- Joins a landing leg to a skid under a 26 kg spraying drone.
- Both are aluminium tubes, 19.05 mm outside with a 1.2 mm wall. The skid runs straight through; the leg meets it square.
- Datum: the point where the two axes cross. The leg's end stands 12 mm above it.
- Each tube has a 4.1 mm cross hole, square to the plane of the two tubes: the skid's at the datum, the leg's 27 mm above it.
- A 3 g landing sends about 200 N down the leg.
- The leg must come off with hand tools.
- Mud, stubble, fertiliser and washing.
- 4,000 a year.

At 4,000 a year a moulded fitting beats a welded or machined one, and it leaves both tubes plain. Glass-filled nylon is tough enough for knocks and doesn't corrode against aluminium.

The run is 36 mm long and 24 mm across, and the branch rises to 40 mm. Their bores are 19.25 mm at the tight end, 0.2 mm over the tubes, and widen toward the mouths so that the three slides can draw.

The leg doesn't hang its load on the bolt. Its end stands on a ledge 12 mm above the skid's axis, where the bore narrows to 16.25 mm. This carries the whole rim of the tube, so the 200 N passes straight into the skid. Below the ledge the branch is open to the run.

Two 4.2 mm holes take M4 cross bolts, which only keep the tubes from pulling out or turning. The branch's wall is the thinnest, at 1.9 mm, narrowing to about 1.6 mm near its mouth.

CAD program (build123d, mm):

```python
"""Skid tee."""

from functools import cache
from math import radians, tan
from build123d import *

DRAFT = 1
FITTING_D = 24
FITTING_BORE = 19.25
TEE_L, TEE_H, TEE_FLOOR, TEE_BOLT = 36, 40, 12, 27
UP, DOWN = (0, 0, 1), (0, 0, -1)


def outline(points, rounds=0, plane=Plane.XY):
    """A polygon with rounded corners."""
    rounds = rounds if isinstance(rounds, list) else [rounds] * len(points)
    turning = sum(a[0] * b[1] - b[0] * a[1] for a, b in zip(points, points[1:] + points[:1]))
    with BuildSketch(plane) as sketch:
        Polygon(*(points if turning > 0 else points[::-1]), align=None)
        for corner, radius in zip(points, rounds):
            if radius:
                fillet(sketch.vertices().sort_by_distance((*corner, 0))[0], radius)
    return sketch.sketch


def turned(profile, axis=Plane.XY, mode=Mode.ADD):
    """Revolves (radius, height) points about the plane's normal."""
    section = Plane(axis.origin, x_dir=axis.x_dir, z_dir=-axis.y_dir)
    revolve(outline(profile, plane=section), Axis(axis.origin, axis.z_dir), mode=mode)


def post(d, at, along, length, taper=0, mode=Mode.ADD):
    """A round boss that starts at a point."""
    turned([(0, 0), (d / 2, 0), (d / 2 - length * tan(radians(taper)), length), (0, length)], Plane(at, z_dir=along), mode)


def hole(d, at, along, depth, taper=0):
    post(d, at, along, depth, taper, Mode.SUBTRACT)


def cross_hole(d, at, along, length):
    hole(d, Vector(at) - Vector(along) * length / 2, along, length)


@cache
def tee_bores():
    bore = FITTING_BORE / 2
    with BuildPart() as run:
        turned([(0, -TEE_L / 2), (bore + 0.17, -TEE_L / 2), (bore, 0), (bore + 0.17, TEE_L / 2), (0, TEE_L / 2)], Plane.ZX)
    with BuildPart() as branch:
        post(FITTING_BORE, (0, 0, TEE_FLOOR), UP, TEE_H - TEE_FLOOR, -0.55)
        post(FITTING_BORE - 3, (0, 0, TEE_FLOOR), DOWN, TEE_FLOOR, DRAFT)
        add(run.part, mode=Mode.SUBTRACT)
    return run.part, branch.part


r = FITTING_D / 2
with BuildPart() as part:
    turned([(0, -TEE_L / 2), (r - 0.8, -TEE_L / 2), (r, 1 - TEE_L / 2), (r, TEE_L / 2 - 1), (r - 0.8, TEE_L / 2), (0, TEE_L / 2)], Plane.ZX)
    turned([(0, 0), (r - 0.5, 0), (r - 0.5, TEE_H - 1), (r - 1.2, TEE_H), (0, TEE_H)])
    add(tee_bores(), mode=Mode.SUBTRACT)
    for z in (0, TEE_BOLT):
        cross_hole(4.2, (0, 0, z), (1, 0, 0), 30)

result = part.part
```
